The rear of an electronics housing needs a removable wall through which about 60 W of heat can leave; 50 are wanted a year, for a clean indoor shop. Seen from behind, with the datum at the middle of the lower edge, the side walls' outer faces stand at ±134 mm up to 49 mm high and at ±149 mm from there to the roof at 414 mm, and their flanges hold M3 nuts at ±136 mm, 85, 230 and 375 mm up. A filter fan of 20 m³/h and a matching outlet filter are at hand; each snaps into a 92 mm square cut-out in thin sheet, has an outer frame 116.5 mm square, and may sit anywhere that clears the screws.

Air should cross the whole housing, so fan and outlet go to opposite corners. The fan blows in low, 115 mm up and 68 mm to the right. The outlet is high, 340 mm up and 68 mm to the left, where warm air gathers. At its free flow the fan keeps the rise to 60 / (20 / 3,600 × 1.2 × 1,005) = 9 K; dirty filters will raise that.

The fan's outer frame ends 8 mm above the step in the outline, and both frames stay clear of the screw heads.

The wall is flat 1.5 mm DC01, thin enough for the filters' snap barbs, and follows the outline of the sides. The flanges behind it stiffen its edges, so it needs no folds. It is laser cut with six 3.4 mm holes, and its edges are brushed to a 0.3 mm break because it comes off for service.

The model, in CadQuery:

```python
"""Head back."""

import cadquery as cq

SIDES = (1, -1)  # in BACK_HOLES: left, then right
CLEAR = {3: 3.4, 4: 4.5, 5: 5.5, 6: 6.6, 8: 9, 10: 11, 12: 13.5}
SHEET = 1.5
CUT_R = 1
BRUSHED = 0.3  # laser-cut edges that a hand meets are broken by this much
VENT_CUT = 92
HEAD_W = 298
HEAD_H = 414
SKIRT_W = 268
SKIRT_H = 49
BACK_SCREW_IN, BACK_SCREW_H = 13, (85, 230, 375)
HEAD_FAN, HEAD_OUTLET = (68, 115), (-68, 340)  # on the back, seen from behind

BACK_HOLES = [(s * (BACK_SCREW_IN - HEAD_W / 2), h) for s in SIDES for h in BACK_SCREW_H]  # seen from behind


def head_wall():
    """A side's outer face, from the lower edge up to the roof: the skirt, the step and the wall."""
    return [(SKIRT_W / 2, 0), (SKIRT_W / 2, SKIRT_H), (HEAD_W / 2, SKIRT_H), (HEAD_W / 2, HEAD_H)]


half = head_wall()
step_corners = cq.selectors.BoxSelector(
    (-SKIRT_W / 2 - 1, SKIRT_H - 1, -SHEET), (SKIRT_W / 2 + 1, SKIRT_H + 1, 0)
)

part = (
    cq.Workplane("XY")
    .polyline(half + [(-x, y) for x, y in half[::-1]])
    .close()
    .extrude(-SHEET)
)
part = part.edges("|Z").edges(">X or <X").fillet(2 * SHEET)
part = part.edges("|Z").edges(step_corners).fillet(SHEET)
part = part.faces("|Z").edges().chamfer(BRUSHED)

part = (
    part.faces(">Z")
    .workplane(origin=(0, 0, 0))
    .pushPoints(BACK_HOLES)
    .hole(CLEAR[3])
)

vent = cq.Workplane("XY").rect(VENT_CUT, VENT_CUT).extrude(-SHEET).edges("|Z").fillet(CUT_R)
for place in (HEAD_FAN, HEAD_OUTLET):
    part = part.cut(vent.translate((*place, 0)))

result = part
```
